Design the upper housing of a turbomolecular pump, 1,500 a year. It carries the inlet, clamps the stators, centres the rotor's top and stops fragments. Heights are from its lower face.

- Base: spigot 137.9 mm, 10 mm high, with an O-ring. Eight M5 screws from below at 78 mm radius, 6° either side of each diagonal.
- Stator stack: 137.9 mm across, from 10 to 104 mm. It must be clamped before the seam closes.
- Rotor: 128 mm, 60,000 rpm, blades up to 111 mm, 50 mm crown up to 113.5 mm.
- Magnet post: shoulder at 115 mm, 12 mm pilot, M4 thread in its end. An M3 lock screw stands at 11.2 mm radius.
- Inlet: ISO-K 160, face at 128 mm, flange 180 x 12 mm, recess 153 x 4.5 mm, kept clear.
- Controller: against one side, 75 mm from the axis, up to 69 mm.

A crash releases 24 kJ and 1,500 N m. High vacuum inside, 35 °C air outside.

The housing has to be leak-tight, hold the post true to the stators and survive a crash. It is cut from 6061-T6 billet, which avoids the pores of a casting. The 138 mm bore and the post's seat are cut in one chucking, because the blade tips run only 0.8 mm from the wall.

A shoulder at 104 mm presses on the stack and leaves the seam 0.8 mm open, so the screws clamp the stators. The body is round, 170 mm, with four flats 150 mm apart. At the flats the wall is only 6 mm, so the M5 threads sit in the corners. In a crash each screw carries 1,500 / (8 x 0.078) = 2.4 kN.

Three struts, 6 mm wide and 8 mm high, hold the post. With their hub they cover about a tenth of the inlet and end 0.5 mm below the recess floor. Ribs shed heat.

The wall is thinnest, about 4 mm, just below the shoulder. Only a burst test can prove containment there.

The model, in build123d:

```python
"""Housing. Its lower face is at z = 66, so heights here are 66 more than in the brief."""

from collections import namedtuple
from itertools import accumulate
from math import cos, radians, sin
from build123d import *

SEAM = 66
TOP = 194
BODY_R, FLAT = 85, 75
BREAK, SEAM_BREAK = 0.3, 0.2  # chamfers on the edges that a hand meets
BORE_R = 69
BOLT_R, BOLT_SPREAD = 78, 6
BOLTS = [(BOLT_R * cos(radians(a + s)), BOLT_R * sin(radians(a + s))) for a in range(45, 360, 90) for s in (-BOLT_SPREAD, BOLT_SPREAD)]
Stage = namedtuple("Stage", "blades angle height thick root collar bore slot vanes vane_angle")
LOWER = Stage(blades=30, angle=20, height=4, thick=0.8, root=46, collar=20, bore=12.25, slot=6, vanes=16, vane_angle=20)
MIDDLE = Stage(blades=28, angle=30, height=6, thick=1, root=38, collar=20, bore=12.5, slot=7, vanes=18, vane_angle=30)
INLET = Stage(blades=24, angle=45, height=10, thick=0.9, root=32, collar=28, bore=20, slot=8, vanes=20, vane_angle=40)
STAGES = [LOWER, LOWER, MIDDLE, MIDDLE, INLET, INLET]
HUB_TOP = 95
STAGE_Z = list(accumulate((s.slot + s.height for s in STAGES), initial=HUB_TOP))
AXIAL_GAP = 1
SPACER_R = 64.8
STATOR_Z = [z + AXIAL_GAP for z in STAGE_Z[:-1]]
SHOULDER = STATOR_Z[-1] + LOWER.slot + LOWER.height
FLANGE_R, FLANGE_Z, RECESS_R, RECESS_Z = 90, TOP - 12, 76.5, TOP - 4.5
CLAW_GROOVE = [(82.5, FLANGE_Z), (87.5, FLANGE_Z), (87.5, FLANGE_Z + 2), (82.5, FLANGE_Z + 2)]
RIM_GROOVE = (88.5, TOP - 7, 3)  # root radius, lower flank, width
STRUT_Z, STRUT_TOP, STRUT_W, STRUT_HUB, WINDOW_R, PILOT_R, PILOT_H = 181, 189, 6, 9.5, 7, 6, 4.5
STRUTS = (90, 210, 330)
FLAT_TOP = 145
RIBS = [(BODY_R, 98, 1), (70.5, 104.5, 3), (84, 110.5, 1), (84, 113.5, 1), (70, 119, 3), (83, 124.5, 1), (83, 127.5, 1), (70, 132.5, 3),
        (81.5, 137.5, 1), (81.5, 140, 1), (71.5, FLAT_TOP, 3), (79.5, 149.5, 1), (77.5, 159, 30), (72, 172.5, 4), (80, FLANGE_Z, 3)]
FLANGE = [(FLANGE_R - BREAK, FLANGE_Z), (FLANGE_R, FLANGE_Z + BREAK), (FLANGE_R, TOP - BREAK), (FLANGE_R - BREAK, TOP)]
HOUSING_MOUTH = [(RECESS_R + BREAK, TOP), (RECESS_R, TOP - BREAK), (RECESS_R, RECESS_Z), (72, RECESS_Z), (SPACER_R, STRUT_TOP), (0, STRUT_TOP)]
HOUSING_BORE = [(BORE_R + 0.8, SEAM), (BORE_R, SEAM + 2), (BORE_R, SHOULDER), (SPACER_R, SHOULDER), (SPACER_R, STRUT_Z), (0, STRUT_Z)]
SETTING_PINS = 11.2
BASED = (Align.CENTER, Align.CENTER, Align.MIN)


def outline(corners):
    """The face inside these corners."""
    with BuildSketch() as sketch:
        with BuildLine():
            Polyline([c[:2] for c in corners], close=True)
        make_face()
        for x, y, radius in (c for c in corners if len(c) == 3):
            fillet(sketch.vertices().sort_by_distance((x, y, 0))[0], radius)
    return sketch.face()


def section(outside, inside=0):
    """Half the section of a turned piece; inside is a profile or the radius of a plain bore."""
    if not isinstance(inside, list):
        inside = [(inside, outside[0][1]), (inside, outside[-1][1])]
    return Plane.XZ * outline([*outside, *inside[::-1]])


def groove(root, low, width, mouth):
    return section([(mouth, low), (mouth, low + width)], root)


def window():
    """One opening between the inlet's struts, about -y."""
    with BuildSketch() as sketch:
        Circle(SPACER_R - BREAK - 0.2)
        Circle(STRUT_HUB, mode=Mode.SUBTRACT)
        with PolarLocations(SPACER_R / 2, len(STRUTS), STRUTS[0]):
            Rectangle(SPACER_R, STRUT_W, mode=Mode.SUBTRACT)
        fillet([v for v in sketch.vertices() if abs(v.Y) > 0.01], WINDOW_R)
    return sketch.faces().sort_by(Axis.Y)[0]


with BuildPart() as part:
    revolve(section([(BODY_R, SEAM), *RIBS, *FLANGE], [*HOUSING_BORE, *HOUSING_MOUTH[::-1]]))
    revolve([Plane.XZ * outline(CLAW_GROOVE), groove(*RIM_GROOVE, FLANGE_R)], mode=Mode.SUBTRACT)
    lips = part.edges(Select.LAST).filter_by(GeomType.CIRCLE)
    chamfer(lips.group_by(Axis.Z)[0] + lips.group_by(SortBy.RADIUS)[-1], BREAK)
    with BuildSketch(Plane.XY.offset(SEAM)):
        with PolarLocations(FLAT, 4):
            Rectangle(BODY_R - FLAT + 1, BODY_R, align=(Align.MIN, Align.CENTER))
    extrude(amount=FLAT_TOP - SEAM, mode=Mode.SUBTRACT)
    chamfer(part.faces().sort_by(Axis.Z)[0].outer_wire().edges(), SEAM_BREAK)
    opening = window()
    with BuildSketch(Plane.XY.offset(STRUT_Z)):
        with PolarLocations(0, len(STRUTS)):
            add(opening)
    extrude(amount=STRUT_TOP - STRUT_Z, mode=Mode.SUBTRACT)
    chamfer(part.edges(Select.LAST).group_by(Axis.Z)[-1], BREAK)
    # Seat and screw of the magnet post, lock screw of the setting ring
    with Locations((0, 0, STRUT_Z)):
        Cylinder(PILOT_R, PILOT_H, align=BASED, mode=Mode.SUBTRACT)
    with Locations((0, 0, STRUT_TOP)):
        CounterSinkHole(2.25, 4.5, STRUT_TOP - STRUT_Z, 90)
        with PolarLocations(SETTING_PINS, 1, STRUTS[0]):
            Hole(1.5, STRUT_TOP - STRUT_Z)
    with Locations([(x, y, SEAM) for x, y in BOLTS]):
        Cylinder(2.5, 12, align=BASED, mode=Mode.SUBTRACT)
        Cylinder(2.1, 15, align=BASED, mode=Mode.SUBTRACT)

result = part.part
```
